- Three of these stand on a moving plate and locate a wafer pod that is set down by hand or hoist. 1,800 a year.
- Datum: the plate's top face. The plate is 5 mm thick here, with a 5 mm through hole for each pin; under one of them the carriage lies 0.4 mm below the plate.
- The pod has a straight groove for each pin, with flanks at 90° to each other. They must touch a sphere of 8 mm diameter whose centre is 2 mm above the datum.
- The grooves point to a common centre, so the pod seats itself by its own weight and must slide down easily.
- Worst load: a runaway stop with 8 kg aboard, estimated at 450 N sideways on one pin, through the sphere's centre.
- The pin carries static charge from pod to plate.
- Wiped with dilute isopropanol.

A ball in a V groove touches at two points, and three such pairs fix the pod without rocking. The head is therefore an 8 mm cylinder, 2 mm high, with a full half sphere on it. The dome touches the flanks at 45° and guides the pod down as it seats.

The pin is round throughout, so it is turned, in 303: it machines well, stands isopropanol, and conducts with no coating to wear through.

The shank is ground to 5.02 mm for a press fit in the 5 mm hole, with a small lead-in at its end. It is 4.8 mm long and so stops 0.2 mm short of the plate's underside, clear of the carriage. The head's shoulder sits on the plate and sets the height. Grinding leaves a small radius where shank and shoulder meet, and on a sharp-edged hole this would hold the shoulder up to 0.2 mm off the plate. The corner is therefore drawn with a radius of 0.2 mm, the most allowed, and the plate's designer is asked for a 0.3 mm chamfer at the top of each pin's hole, which clears it.

In a runaway stop, 450 N acts 2 mm above the plate, and so 2.3 mm above the foot of that chamfer: 1.04 N·m on a shank of 12.3 mm³ section modulus, or 84 MPa. That is well below what 303 bears.

The part in OpenSCAD (millimetres):

```openscad
// Coupling pin. z = 0 is the plate's top face, on which the shoulder sits; DECK_TOP and PIN_Z are heights in the whole machine.

$fn = 96;

PRESS = 0.02;
LEAD_IN = 0.5;  // length of the lead-in at the shank's end; it is half as deep
DECK_TOP = 72;
PIN_D = 8;
PIN_Z = 74;
PIN_SHANK_D = 5;
PIN_SHANK_L = 4.8;
PIN_CORNER_R = 0.2;  // the most allowed under the shoulder; a 0.3 chamfer on the plate's hole clears it

shank = (PIN_SHANK_D + PRESS) / 2;
rise = PIN_Z - DECK_TOP;

module pin() {
    rotate_extrude()
        polygon(concat(
            [
                [0, -PIN_SHANK_L],
                [shank - LEAD_IN / 2, -PIN_SHANK_L],
                [shank, LEAD_IN - PIN_SHANK_L]
            ],
            // radius between shank and shoulder
            [for (i = [0 : $fn / 4])
                let (a = 180 - i * 360 / $fn)
                [shank + PIN_CORNER_R * (1 + cos(a)), PIN_CORNER_R * (sin(a) - 1)]],
            [[PIN_D / 2, 0]],
            // domed head
            [for (i = [0 : $fn / 4])
                let (a = i * 360 / $fn)
                [PIN_D / 2 * cos(a), rise + PIN_D / 2 * sin(a)]]
        ));
}

pin();
```
